Closes the base of a mains citrus juicer and takes the hand's press to the table. Datum: shaft axis, z up from the table, x towards the handle.

- Press: 150 N down on the axis, through a lever's 8 mm square pad landing at z 27.3.
- Housing: wall of radius 67.4 to 68.5 ending at z 13.3; four 6.5 mm bosses at radius 57 (45°, 135° and so on), ending at z 43.5; 2.9 × 13 screws. A band of radius 69.5 ends at z 13.2.
- Lever: underside z 30.4, screw at x 54, 2.7 mm peg hole at x 61.
- Microswitch: 27.8 × 10.3 × 15.9, centred at x −27.1, base at z 10.5.
- Motor: 56 mm across at (0, −36), underside z 13.5; needs air.
- Gear plate above: underside z 35.5.
- Cord: 5 mm, 0.7 m to stow; leaves at 42°, 16 mm off the axis. Grommet neck 7.5; clamp screws 14 apart at z 14.
- 1.9 mm leads must stay off the lever.
- Six 12 mm feet, radius 55.
- Drips outside; 200,000 a year.

Live parts and a steady press call for a stiff, flame-retardant shell: ABS V0, moulded with a straight pull.

The press lands on a 9 mm stop on a hollow block. Four beams, 1.4 mm thick and up to z 34.5, lead it to the feet at 30°, 150°, 210° and 330°. They also fence the lever off, and slots of 1.9 mm near their outer ends hold the leads.

The cord winds in a channel between radii 31 and 47. That takes three turns side by side: 2π × (33.5 + 38.5 + 43.5) = 726 mm. Tabs narrow its mouth to 4.4 mm, so the 5 mm cord stays in.

A spigot of radius 67.2 stands inside the housing's wall, so drips run off outside. Screws go up hollow pillars whose cups locate on the bosses. Two hooks snap over the switch, with a window below them for the mould. Twenty slots under the motor let in air.

The model, in CadQuery:

```python
"""Bottom cover."""

import cadquery as cq
from math import atan2, cos, degrees, radians, sin, sqrt, tan

DRAFT = 0.6
WALL, THIN = 2, 1.6
PLAY = 0.3
SCREW_L = 13
PILOT_D, CLEAR_D, BOSS_D = 2.3, 3.2, 6.5
BASE_R = 69.5
Z_UNDER, Z_BAND = 1.5, 13
STROKE = 3
EDGE_R, FLOOR_T = 9, 2.5
SPIGOT_R, SPIGOT_H, SPIGOT_T = 67.2, 4, 1.2  # the housing's wall laps outside this spigot, and sheds drips outward
FEET, FOOT_R, FOOT_D, FOOT_H = 6, 55, 12, 2.5
POSTS, POST_R, POST_D, WELL_D, Z_BOSS, SEAT_T = 4, 57, 9.5, 6.4, 43.5, 2.5
BEAM_ANGLES, BEAM_T, BEAM_KNEE, BEAM_LOW = (30, 150, 210, 330), 1.4, 28, 16  # from the stop to four feet
CLIP_R, CLIP_DEPTH, LEAD_D = 56, 5, 1.9  # slots in the beams that hold the leads (cores of H03VV-F 2 x 0.5)
VENT_W = 2.5  # slots under the motor, and drains at the back
VENTS = [(20, 14, range(234, 307, 18)), (39, 10, range(256, 311, 9)), (55.5, 8, range(240, 259, 6)), (55.5, 8, range(282, 301, 6)),
         (55.5, 8, range(102, 121, 6))]  # radius, length, angles
Z_STAGE, SPOOL_R, CHANNEL_R = 10.5, 31, 47
CORD_D = 5
CORD_MOUTH = 4.4
CORD_BEND_R = 12
CORD_TABS = 3
CORD_TAB_W = 10
CORD_AT, CORD_Y, GROOVE_W, GROOVE_TAB_X = 42, 16, 7, 53
GROMMET_X, GROMMET_D, GROMMET_RIM, GROMMET_LIP, HOOD_L, HOOD_W = 14, 7.5, 9.5, 1.5, 22, 10.4
CLAMP_X, CLAMP_SPAN, CLAMP_T, Z_CLAMP = 6, 14, 3, 14
Z_CORD = Z_CLAMP - GROMMET_RIM / 2
SWITCH_W = 10.3
SWITCH_L = 27.8
SWITCH_H = 15.9
BUTTON_X = -18
BUTTON_IN = 4.8
BUTTON_H = 2.8
HOOK_X, HOOK_W, BARB = -34, 5, 0.7
LEVER_SCREW_X = 54
PEG_X = 61
PEG_D = 2.5
HINGE_X = 40
PAD_L, PAD_T, TIP_D, STOP_D = 8, 3, 4, 9  # the shaft's flat tip turns on the greased pad, which lands level on the stop
LEAF_GAP = 1.2
BLOCK_L = 25.4
BLOCK_W = 10.6
Z_LEVER = Z_STAGE + SWITCH_H + BUTTON_H + LEAF_GAP
LEVER_SLOPE = STROKE / (HINGE_X + TIP_D / 2)
LEVER_T = PAD_T - PAD_L * LEVER_SLOPE
Z_SHAFT = Z_LEVER + PAD_T - (PAD_L - TIP_D) / 2 * LEVER_SLOPE
Z_STOP = Z_SHAFT - STROKE - PAD_T
Z_PLATE, PLATE_T = 38, 2.5
Z_FENCE = Z_PLATE - PLATE_T - 1


def polar(r, angle):
    return r * cos(radians(angle)), r * sin(radians(angle))


def lean(height, angle=DRAFT):
    return abs(height) * tan(radians(angle))


POST_XY = [polar(POST_R, (k + 0.5) * 360 / POSTS) for k in range(POSTS)]
FOOT_XY = [polar(FOOT_R, 90 + k * 360 / FEET) for k in range(FEET)]
CORD_FRAME = cq.Location((0, 0, 0), (0, 0, 1), CORD_AT) * cq.Location((0, CORD_Y, 0))
CLAMP_XY = [(CORD_FRAME * cq.Location((CLAMP_X, side * CLAMP_SPAN / 2, 0))).toTuple()[0][:2] for side in (-1, 1)]
TABS = [(cq.Location((0, 0, 0), (0, 0, 1), k * 360 / CORD_TABS) * cq.Location((SPOOL_R, 0, 0)), CHANNEL_R - SPOOL_R - CORD_MOUTH)
        for k in range(CORD_TABS)]  # root, length
TABS += [(CORD_FRAME * cq.Location((GROOVE_TAB_X, -GROOVE_W / 2, 0), (0, 0, 1), 90), GROOVE_W - CORD_MOUTH)]
SWITCH_X = BUTTON_IN - SWITCH_L / 2  # its middle, from the button


def place(part, where):
    """A part moved to a location."""
    return part.newObject([part.val().moved(where)])


def outline(*corners):
    """A sketch through corners (u, v) or (u, v, radius)."""
    points = [c[:2] for c in corners]
    sketch = cq.Sketch().polygon(points + points[:1])
    for u, v, radius in (c for c in corners if len(c) == 3):
        sketch = sketch.vertices(cq.selectors.NearestToPointSelector((u, v, 0))).fillet(radius).reset()
    return sketch


def turned(*corners):
    """A solid of revolution about z, through corners (r, z) or (r, z, radius)."""
    return cq.Workplane("XZ").placeSketch(outline(*corners)).revolve(360, (0, 0, 0), (0, 1, 0))


def post(d, root, tip, draft=DRAFT):
    """A drafted boss or core pin along z, d across at its tip."""
    cone = cq.Solid.makeCone(d / 2 + lean(tip - root, draft), d / 2, abs(tip - root), cq.Vector(0, 0, root), cq.Vector(0, 0, tip - root))
    return cq.Workplane(obj=cone)


def rib(length, width, root, tip, draft=DRAFT):
    """A drafted rib or core blade along z, length by width at its tip."""
    more = 2 * lean(tip - root, draft)
    return (
        cq.Workplane("XY", origin=(0, 0, root))
        .rect(length + more, width + more)
        .workplane(offset=tip - root)
        .rect(length, width)
        .loft(ruled=True)
    )


def pillar(root, play=0.2):
    # A screw pillar, with a cup that locates on a boss of the housing
    return post(POST_D, root, Z_BOSS + 1.5).cut(post(BOSS_D + play, Z_BOSS + 1.5, Z_BOSS))


def well(mouth, hole=CLEAR_D):
    # The screw's way up a pillar
    return post(WELL_D, mouth, Z_BOSS - SEAT_T).union(post(hole, Z_BOSS - SEAT_T, Z_BOSS))


def spool(inset, top, low):
    # What the cord is wound on, with a bay from which the cord comes out round a gentle bend
    bend_y = CORD_Y - HOOD_W / 2 + PLAY - CORD_BEND_R
    bend_x = sqrt((SPOOL_R - CORD_BEND_R) ** 2 - bend_y ** 2)
    bend_end = degrees(atan2(bend_y, bend_x))
    work = cq.Workplane("XY")
    for z, gap in ((top, inset), (low, inset + lean(low - top))):
        r, x, y = SPOOL_R - gap, GROMMET_X + PLAY - gap, CORD_Y - HOOD_W / 2 + PLAY - gap
        dx, dy = polar(CORD_BEND_R - gap, (90 + bend_end) / 2)
        work = (
            work.copyWorkplane(cq.Workplane("XY", origin=(0, 0, z)))
            .moveTo(x, y)
            .lineTo(bend_x, y)
            .threePointArc((bend_x + dx, bend_y + dy), polar(r, bend_end))
            .threePointArc(polar(r, 210), (x, sqrt(r ** 2 - x ** 2)))
            .close()
        )
    return work.loft().rotate((0, 0, 0), (0, 0, 1), CORD_AT)


def hood(wall):
    # The room in front of the grommet, enlarged by wall
    room = rib(HOOD_L + 2 * wall, HOOD_W + 2 * wall, Z_UNDER, Z_CLAMP - WALL + wall)
    return place(room.translate((GROMMET_X + HOOD_L / 2, 0, 0)), CORD_FRAME)


def groove(wall):
    # The cord's way out, enlarged by wall
    way = rib(BASE_R - CHANNEL_R + 6, GROOVE_W + 2 * wall, Z_UNDER, Z_STAGE - WALL + wall)
    return place(way.translate((GROOVE_TAB_X + 2, 0, 0)), CORD_FRAME)


def grommet_seat():
    # A notch in the hood's end wall, and a window for the grommet's lip
    half, low = GROMMET_D / 2, Z_CORD - GROMMET_D / 2
    notch = outline((-half, low, half - 0.1), (half, low, half - 0.1), (half + 0.1, Z_CLAMP), (-half - 0.1, Z_CLAMP))
    window = rib(GROMMET_LIP + 0.4, GROMMET_RIM + 0.4, Z_CLAMP, Z_CLAMP - WALL - 0.2).translate((GROMMET_X + GROMMET_LIP / 2, 0, 0))
    seat = cq.Workplane("YZ", origin=(GROMMET_X + 1, 0, 0)).placeSketch(notch).extrude(-2 * WALL).union(window)
    return place(seat, CORD_FRAME)


def switch_window():
    # The room between the switch's hooks, open below
    return rib(HOOK_W + 0.4, SWITCH_W + 0.2, Z_STAGE - WALL, Z_STAGE + SWITCH_H + PLAY).translate((HOOK_X, 0, 0))


def beam():
    # A deep rib that leads the press from the stop to a foot, fences the lever off from the leads, and holds these in a slot
    floor, roof, root, end = Z_UNDER + FLOOR_T - 1, Z_STAGE - 1, BLOCK_W + 0.2, SPIGOT_R - 0.5
    return (
        turned((root - 2, floor), (SPOOL_R - 1, floor), (SPOOL_R - 1, roof), (CHANNEL_R + 1, roof), (CHANNEL_R + 1, floor), (end, floor, 6), (end, Z_BAND),
               (CLIP_R - 2, BEAM_LOW), (BEAM_KNEE, Z_FENCE), (root + 0.2, Z_FENCE), (root, Z_STOP - 2), (root - 2, Z_STOP - 2))
        .intersect(rib(BASE_R - 1, BEAM_T, Z_UNDER, Z_FENCE + 1).translate((BASE_R / 2, 0, 0)))
        .cut(rib(LEAD_D, 2 * WALL, BEAM_LOW + 1, BEAM_LOW - CLIP_DEPTH).translate((CLIP_R, 0, 0)))
    )


floor, ceiling, top, inner = Z_UNDER + FLOOR_T, Z_STAGE - WALL, Z_BAND + SPIGOT_H, SPIGOT_R - SPIGOT_T
switch_top, barb, cradle = Z_STAGE + SWITCH_H, SWITCH_W / 2 - BARB, Z_STAGE + 2.5

cover = groove(WALL).intersect(
    turned((0, Z_UNDER + 1), (BASE_R - 1, Z_UNDER + 1, EDGE_R - 1), (BASE_R - 1, top), (0, top))
)
cover = cover.union(
    turned((0, Z_UNDER), (BASE_R, Z_UNDER, EDGE_R), (BASE_R, Z_BAND), (SPIGOT_R + 0.05, Z_BAND), (SPIGOT_R, top, 0.5), (inner, top),
           (inner - 0.15, floor, EDGE_R - FLOOR_T), (CHANNEL_R + WALL + 0.2, floor, 1), (CHANNEL_R + WALL, Z_STAGE, 1), (0, Z_STAGE))
)

# Cord channel round a hollow spool, with its inlet, outlet and tabs
channel = (
    turned((0, Z_UNDER), (CHANNEL_R + 0.2, Z_UNDER), (CHANNEL_R, ceiling, 1), (0, ceiling))
    .cut(spool(0, ceiling, Z_UNDER))
    .union(hood(0))
    .union(groove(0))
)
cover = cover.cut(spool(WALL, Z_STAGE, floor)).union(hood(WALL)).cut(channel)
for root, length in TABS:
    tab = rib(length + 1, CORD_TAB_W, Z_UNDER + THIN, Z_UNDER)
    cover = cover.union(place(tab, root * cq.Location((length / 2 - 0.5, 0, 0))))
cover = cover.cut(grommet_seat())
for root, length in TABS:
    # The openings over the cord tabs
    window = rib(length + 0.8, CORD_TAB_W + 0.4, Z_STAGE, Z_UNDER + THIN)
    cover = cover.cut(place(window, root * cq.Location((length / 2 - 0.2, 0, 0))))
for r, length, angles in VENTS:
    cover = cover.cut(
        cq.Workplane("XY", origin=(0, 0, Z_UNDER))
        .polarArray(r, angles.start, angles.step, len(angles), fill=False)
        .slot2D(length, VENT_W)
        .extrude(Z_STAGE - Z_UNDER)
    )

# Stop under the shaft, on a hollow block and four beams; a wall behind it closes their fence
cover = cover.union(rib(BLOCK_L, BLOCK_W, floor, Z_STOP - 1.2)).union(post(STOP_D, Z_STOP - 1.2, Z_STOP))
for angle in BEAM_ANGLES:
    cover = cover.union(beam().rotate((0, 0, 0), (0, 0, 1), angle))
cover = (
    cover.union(rib(2 * BLOCK_W - 2, BEAM_T, floor, Z_FENCE).translate((0, BLOCK_W / 2, 0)))
    .cut(rib(BLOCK_L - 2 * THIN, BLOCK_W - 2 * THIN, Z_UNDER, Z_STOP - 1.2 - WALL))
)

# Switch cradle and its two hooks
lead_in = [(barb, switch_top), (barb, switch_top + 0.9), (barb + 1.2, switch_top + 3)]
cover = (
    cover.union(rib(BEAM_T, 2 * lean(BUTTON_X, BEAM_ANGLES[0]), floor, cradle).translate((BUTTON_X, 0, 0)))
    .cut(rib(SWITCH_L, SWITCH_W + 0.4, cradle, Z_STAGE).translate((BUTTON_X + SWITCH_X, 0, 0)))
    .union(rib(WALL, SWITCH_W, Z_STAGE, cradle).translate((BUTTON_X + SWITCH_X - SWITCH_L / 2 - 1.3, 0, 0)))
    .union(rib(HOOK_W, SWITCH_W + 2 * THIN, Z_STAGE, switch_top + 3).translate((HOOK_X, 0, 0)))
    .cut(
        cq.Workplane("YZ", origin=(HOOK_X, 0, 0))
        .polyline(lead_in + [(-y, z) for y, z in lead_in[::-1]])
        .close()
        .extrude(HOOK_W, both=True)
    )
    .cut(switch_window())
)

# Lever seat with its peg, and the cord clamp's bosses and saddle
saddle = rib(WALL, CLAMP_SPAN, floor, Z_CORD - CORD_D / 2).translate((CLAMP_X, 0, 0))
cover = (
    cover.union(rib(PEG_X - LEVER_SCREW_X, THIN, floor - 1, Z_LEVER - 1).translate(((LEVER_SCREW_X + PEG_X) / 2, 0, 0)))
    .union(post(PEG_D + 1, floor - 1, Z_LEVER).translate((PEG_X, 0, 0)))
    .union(post(PEG_D, Z_LEVER, Z_LEVER + LEVER_T).translate((PEG_X, 0, 0)))
    .union(place(saddle, CORD_FRAME))
)
for spots, height, head in (([(LEVER_SCREW_X, 0)], Z_LEVER, LEVER_T), (CLAMP_XY, Z_CLAMP, CLAMP_T)):
    for x, y in spots:
        cover = (
            cover.union(post(BOSS_D, floor, height).translate((x, y, 0)))
            .cut(post(PILOT_D - 0.1, height, height + head - SCREW_L - 0.6).translate((x, y, 0)))
        )
cover = cover.cut(post(BOSS_D / 2, Z_UNDER, Z_LEVER - SCREW_L).translate((LEVER_SCREW_X, 0, 0)))
for x, y in POST_XY:
    cover = cover.union(pillar(floor - 1).translate((x, y, 0))).cut(well(Z_UNDER).translate((x, y, 0)))
for x, y in FOOT_XY:
    cover = cover.cut(post(FOOT_D + 0.4, Z_UNDER, FOOT_H).translate((x, y, 0)))

result = cover
```
